Hold the control receiver's antenna at the tail of a quadcopter, low enough to stay out of the propellers, and prop up the part above it.

From the midpoint between the two rear standoffs, on the deck's top face (y aft, z up):
- standoffs at x = ±11.5: 5 mm across up to z = 6, 4.6 mm in the waist, 5 mm again from z = 22;
- the deck ends at y = 5, with a notch 5 mm wide on the centre line for a cable tie;
- the upper part rests round the standoffs at z = 22.6;
- the antenna's block is 14 x 5 x 8.5 mm, centred at y = 8 with its foot near z = 2. From it two 1.4 mm wires run out to both sides, 2.3 and 5.6 mm above the foot, and a thin cable leaves forward near the top;
- blades sweep at z = 16 and above, further out.

No more metal near the wires. Crashes are routine. 3,000 a year.

Metal would detune the antenna and a stiff part would crack, so this is moulded TPU, which also grips without screws.

Two sleeves, 8.4 mm across at the foot, stand round the standoffs and reach z = 22.6 to carry the part above. Their bores are 4.7 mm over the lowest 6 mm, where they grip the 5 mm ends. Above that they widen to 5.1 mm, so the sleeve's top fits over the upper thick end.

A cradle between them reaches aft over the deck's edge. Its pocket is 4.6 mm wide at the floor for the 5 mm block and 6 mm deep, so the block is squeezed and its top stays free for the tie. A 2 mm notch lets both wires out to the sides, and another lets out the cable.

The whole foot is flat and forms the mould's parting. Walls, pocket and notches have 1° of draft and draw upward, and the grip bores are formed from below.

CAD program (CadQuery, mm):

```python
"""Dipole holder. Its sleeves stand on the bottom plate round the rear standoffs and carry the antenna mount; its cradle takes the receiver's antenna.

The origin is on the ground under the middle of the craft: the brief's datum, between the rear standoffs on the deck's top face, is at (0, 86, 11.15)."""

import math

import cadquery as cq

ARM_T = 5
BOTTOM_T = 2.5
CLAMP_T = 2
BUTTON_HEAD_H = 1.65  # ISO 7380 M3: the craft stands on these heads
STANDOFF_L = 28
STANDOFF_GRIP = 6
Z_CLAMP = BUTTON_HEAD_H
Z_ARM = Z_CLAMP + CLAMP_T
Z_MOTOR = Z_ARM + ARM_T
Z_DECK = Z_MOTOR + BOTTOM_T
Z_TOP = Z_DECK + STANDOFF_L
TAIL_POST_X, TAIL_POST_Y = 11.5, 86
SLEEVE_D = 8.4
SLEEVE_BORE = 4.7
TAIL_BAR_H = 5.5
TAIL_DRAFT = 1
DIPOLE_Y = 94
DIPOLE_Z = 13
DIPOLE_W = 14
DIPOLE_T = 5
DIPOLE_WIRE = 1.4
CRADLE_WALL, CRADLE_DEPTH, TAIL_GRIP = 2, 6, 0.3
CRADLE_FRONT, CRADLE_BACK = DIPOLE_Y - DIPOLE_T / 2 - CRADLE_WALL - 0.6, DIPOLE_Y + DIPOLE_T / 2 + CRADLE_WALL
Z_SLEEVE_TOP, SLEEVE_TOP_BORE = Z_TOP - TAIL_BAR_H + 0.1, 5.1  # the antenna mount stands on the sleeves


def two(x, y):
    return [(x, y), (-x, y)]


DIPOLE_COAX_X, DIPOLE_COAX_Z = 3.5, DIPOLE_Z + 6.5

top, posts = DIPOLE_Z + CRADLE_DEPTH, two(TAIL_POST_X, TAIL_POST_Y)
sleeve_h = Z_SLEEVE_TOP - Z_DECK

sleeves = (
    cq.Workplane("XY", origin=(0, 0, Z_DECK))
    .pushPoints(posts)
    .circle(SLEEVE_D / 2)
    .extrude(sleeve_h, taper=TAIL_DRAFT)
)

cradle_outline = (
    cq.Sketch()
    .polygon([
        (TAIL_POST_X, CRADLE_FRONT),
        (DIPOLE_W / 2 + CRADLE_WALL, CRADLE_BACK),
        (-DIPOLE_W / 2 - CRADLE_WALL, CRADLE_BACK),
        (-TAIL_POST_X, CRADLE_FRONT),
        (TAIL_POST_X, CRADLE_FRONT),
    ])
    .vertices(">Y")
    .fillet(1.5)
    .reset()
)
cradle = (
    cq.Workplane("XY", origin=(0, 0, Z_DECK))
    .placeSketch(cradle_outline)
    .extrude(top - Z_DECK, taper=TAIL_DRAFT)
)
holder = sleeves.union(cradle)

# Countersunk at the deck, a straight grip on the standoff, then widening to the top
for x, y in posts:
    bore = (
        cq.Workplane("XZ", origin=(x, y, Z_DECK))
        .polyline([
            (0, 0),
            (SLEEVE_BORE / 2 + 0.4, 0),
            (SLEEVE_BORE / 2, 0.4),
            (SLEEVE_BORE / 2, STANDOFF_GRIP),
            (SLEEVE_TOP_BORE / 2, sleeve_h),
            (0, sleeve_h),
        ])
        .close()
        .revolve(360, (0, 0, 0), (0, 1, 0))
    )
    holder = holder.cut(bore)

# The pocket, and notches for the dipoles and the coaxial lead
widening = 2 * CRADLE_DEPTH * math.tan(math.radians(TAIL_DRAFT))
for width, length, at in (
    (DIPOLE_W + 0.2, DIPOLE_T - TAIL_GRIP - 0.1, (0, DIPOLE_Y, DIPOLE_Z)),
    (2 * TAIL_POST_X, DIPOLE_WIRE + 0.6, (0, DIPOLE_Y, DIPOLE_Z + 1)),
    (2.4, 6, (DIPOLE_COAX_X, CRADLE_FRONT + 2, DIPOLE_COAX_Z - 1.2)),
):
    pocket = (
        cq.Workplane("XY", origin=at)
        .rect(width, length)
        .workplane(offset=CRADLE_DEPTH)
        .rect(width + widening, length + widening)
        .loft(ruled=True)
    )
    holder = holder.cut(pocket)

result = holder
```
